To keep spring-loaded kitchen shears shut, this piece turns on a 3.9 mm shoulder fixed to the rear blade and props the front blade's heel, which presses with 75 N towards the shoulder's axis from a hollow of 2 mm radius, 9.6 mm away. A thumb must swing it clear by about 50°, using a pad with a 3 mm stem some 24 mm from the axis on the side away from the heel, where it passes over handles that stand 6 mm above the rear blade's face and an emblem that stands 6.8 mm. The screw's head, 6 mm wide, sits 1.7 mm above that face, with a spring washer pushing up from below; 50,000 a year, washed and left wet.

The heel lies on the rear blade's face and the thumb is above the handles, so the latch is a plate with a step. It is cranked and pierced in a progressive die from 1.5 mm 420 stainless, then hardened to 48 HRC so that the nose doesn't wear. The 4 mm bore is pierced after the bends: its edge is only 1.4 mm from the first one, which would pull it out of round.

The nose has a 1.5 mm radius that seats in the heel's 2 mm hollow. The heel's push runs to the axis, so it doesn't turn the latch out.

The step rises 7.3 mm. With 0.2 mm of lift from the washer, the tail passes 1.5 mm above the handles and 0.7 mm above the emblem. The first bend starts 3.4 mm from the axis, just clear of the screw's head. Both bends are 65° with an inner radius of 2.25 mm, 1.5 times the thickness, and a flat lies between them. The hole for the pad's stem is countersunk from below, so its end can be flush.

CAD program (CadQuery, mm):

```python
"""Latch. The flat blank's three lands, joined by the two bends of the step."""

import math
import cadquery as cq

LATCH_T = 1.5
LATCH_FLAT = [(-7.3, -7.2, 1.5), (-2.4, 3.8, 4), (12.5, 7.5, 6), (26.8, 18.9, 5.7), (33.4, 8.1, 5.7), (14.5, -2.6, 10), (-1.3, -8.8, 6)]
STEP_AT, STEP_ANGLE, STEP_R, STEP_RISE, BEND_K = 3.4, 65, 2.25, 7.3, 0.43
LATCH_BORE = 4
BUTTON_AT = (25.2, 10.2)
BUTTON_HOLE = 3.2
BUTTON_CSK = 4.8
BEND_L = math.radians(STEP_ANGLE) * (STEP_R + BEND_K * LATCH_T)
RAMP_L = (STEP_RISE - (2 * STEP_R + LATCH_T) * (1 - math.cos(math.radians(STEP_ANGLE)))) / math.sin(math.radians(STEP_ANGLE))
BENDS = [(STEP_AT, STEP_ANGLE), (STEP_AT + BEND_L + RAMP_L, -STEP_ANGLE)]


def blank(corners):
    body = cq.Workplane("XY").polyline([c[:2] for c in corners]).close().extrude(LATCH_T)
    for x, y, radius in corners:
        body = body.edges(cq.selectors.NearestToPointSelector((x, y, LATCH_T / 2))).fillet(radius)
    return body


def folded(x):
    """Where the latch's section at x of the flat lies after bending."""
    place, done = cq.Location(), 0
    for start, angle in BENDS:
        if x > start:
            part = min(x - start, BEND_L)
            z = LATCH_T + STEP_R if angle > 0 else -STEP_R
            turn = cq.Location((0, 0, 0), (0, 1, 0), -angle * part / BEND_L)
            place = place * cq.Location((start - done, 0, z)) * turn * cq.Location((0, 0, -z))
            done = start + part
    return place * cq.Location((-done, 0, 0))


def section(x):
    cut = flat.val().intersect(cq.Face.makePlane(80, 80, (x, 0, 0), (1, 0, 0)))
    return cut.Faces()[0].outerWire().moved(folded(x))


flat = blank(LATCH_FLAT)
(first, _), (second, _) = BENDS
lands = [
    flat.intersect(cq.Workplane("XY", origin=((a + b) / 2, 0, 0)).box(b - a, 80, 10)).val().moved(folded(a))
    for a, b in ((-20, first), (first + BEND_L, second), (second + BEND_L, 50))
]
bends = [cq.Solid.makeLoft([section(start + BEND_L * k / 4) for k in range(5)]) for start, _ in BENDS]

latch = cq.Workplane("XY").newObject(lands + bends).combine()
latch = (
    latch.copyWorkplane(cq.Workplane("XY", origin=(0, 0, LATCH_T)))
    .pushPoints([(0, 0)])
    .hole(LATCH_BORE)
)
button = folded(BUTTON_AT[0]) * cq.Location((*BUTTON_AT, 0)) * cq.Location((0, 0, 0), (1, 0, 0), 180)
latch = (
    latch.copyWorkplane(cq.Workplane(cq.Plane(button)))
    .pushPoints([(0, 0)])
    .cskHole(BUTTON_HOLE, BUTTON_CSK, 90)
)

result = latch
```
